- Closes a robot's base from below and keeps dust and fingers from the wiring.
- Datum: the base's vertical axis, in the recessed underside, 4 mm above the stand on which the foot rests.
- The recess is a 206 mm circle crossed by two channels 134 mm wide, one fore and aft, one sideways. A box 130 mm wide extends it to 131 mm behind the axis.
- M4 threads, 7 mm deep: at 42 mm ahead and behind with 90 mm to either side; at 90 mm ahead and at 127 mm behind, each with 42 mm to either side.
- Leads lie less than 1 mm above the recessed face.
- Carries no load. Removed for wiring work.
- One per robot, 300 a year.

Everything must fit in 4 mm, screw heads included. A 1.5 mm sheet under M4 button heads 2.2 mm high takes 3.7 mm. A 2 mm sheet would take 4.2 and lift the foot off the stand.

The plate stays flat, with no ribs or flanges, because leads lie just above it. It carries nothing, so thin aluminium does, laser cut and left bare.

The outline is a 204 mm circle joined to a cross 132 mm wide and a tail 130 mm wide that runs back under the box. The circle and the cross leave 1 mm to the recess walls. Eight 4.5 mm holes take the screws.

The model, in CadQuery:

```python
"""Bottom plate. z = 0 lies on the recessed underside; x points ahead, and z down to the stand."""

import cadquery as cq

WORLD = cq.Plane.XY()  # on the base's vertical axis, in the recessed underside
CLEARANCE = {3: 3.4, 4: 4.5, 5: 5.5, 6: 6.6, 10: 11}
FOOT = 210
RELIEF_W = 134
BOX_X = -131
BOX_W = 130
BOTTOM_PLATE_T = 1.5


def corners(width, height):
    return [(i * width / 2, j * height / 2) for i in (-1, 1) for j in (-1, 1)]


BOTTOM_HOLES = corners(84, 180) + [(x, s * 42) for x in (90, BOX_X + 4) for s in (-1, 1)]


def panel(x0, x1, y0, y1, corner):
    return (
        cq.Workplane(WORLD)
        .center((x0 + x1) / 2, (y0 + y1) / 2)
        .rect(x1 - x0, y1 - y0)
        .extrude(BOTTOM_PLATE_T)
        .edges("|Z")
        .fillet(corner)
    )


def holes(places, d):
    return cq.Workplane(WORLD).pushPoints(places).circle(d / 2).extrude(BOTTOM_PLATE_T)


half, reach = RELIEF_W / 2 - 1, FOOT / 2 - 2.5
plate = (
    cq.Workplane(WORLD)
    .circle(reach - 0.5)
    .extrude(BOTTOM_PLATE_T)
    .union(panel(BOX_X, 0, -BOX_W / 2, BOX_W / 2, 3))
    .union(panel(-reach, reach, -half, half, 3))
    .union(panel(-half, half, -reach, reach, 3))
    .cut(holes(BOTTOM_HOLES, CLEARANCE[4]))
)

result = plate
```
